Beneath and beside a mains circuit board, the earthed steel case of a server power supply needs insulating from parts at up to 400 V. The case is a channel 74 mm wide inside. With x from its centre, y from its outer end and heights from its floor, the board is 71 mm wide, its underside is 3 mm up, and cut leads hang 1.2 mm and four screw heads 1.65 mm below it. Posts 4.2 mm across pass through at (±31, 41), (6, 98), (−31, 152), (22, 166), (−31, 220) and (31, 258). An earth terminal ends at y 33, and two more posts begin at y 330. The walls step inward 27 mm up, and a latch strip on the left wall reaches down to 26.9 mm as far as y 45. Flame-retardant material is required, for 100,000 units a year.

The board's edges are only 1.5 mm from the walls, so the insulation has to cover floor and sides in one piece. A U of flame-retardant polycarbonate film, 0.25 mm thick, does this and leaves 1.55 mm below the cut leads and 1.1 mm below the screw heads. It is die-cut flat, and its sides are folded up hot at a 1 mm radius.

It runs from y 36 to 328, between the earth terminal and the last two posts. The sides rise 26.8 mm above the floor, which ends them just under the latch strip and the step in the walls. Seven 5 mm holes clear the posts by 0.4 mm all round. The posts locate the film and the board above traps it, so it needs no adhesive.

The part in FreeCAD (millimetres):

```python
"""Liner. z = 0 is the underside of the case's 1 mm floor, so each z is 1 mm more than the height above the floor."""

import FreeCAD as App
import Part
from FreeCAD import Vector

WIDTH = 76
BASE_T = 1
SIDE = WIDTH / 2
INSIDE = SIDE - BASE_T
POST_X = 31
REAR_POSTS = [(-POST_X, 332.5), (POST_X, 332.5)]
EARTH_POSTS = [(-POST_X, 41), (POST_X, 41), (22, 166)]  # these also earth the board
POSTS = REAR_POSTS + EARTH_POSTS + [(6, 98), (-POST_X, 152), (-POST_X, 220), (POST_X, 258)]  # the last four carry the heavy parts
LINER_T = 0.25
LINER_R = 1
LINER_Y = (36, 328)
LINER_TOP = 27.8
LINER_HOLE = 5


def block(inset, radius):
    """The liner's outline as a solid block, set in at the sides and the bottom."""
    bottom = BASE_T + inset
    half = INSIDE - inset
    box = Part.makeBox(2 * half, LINER_Y[1] - LINER_Y[0], LINER_TOP - bottom, Vector(-half, LINER_Y[0], bottom))
    edges = [e for e in box.Edges if e.BoundBox.ZMax < bottom + 0.01 and e.BoundBox.YLength > 1]
    return box.makeFillet(radius, edges)


holes = [Part.makeCylinder(LINER_HOLE / 2, LINER_TOP, Vector(x, y, 0)) for x, y in POSTS]

liner = block(0, LINER_R + LINER_T).cut(block(LINER_T, LINER_R)).cut(holes)

result = liner
Part.show(result)
```
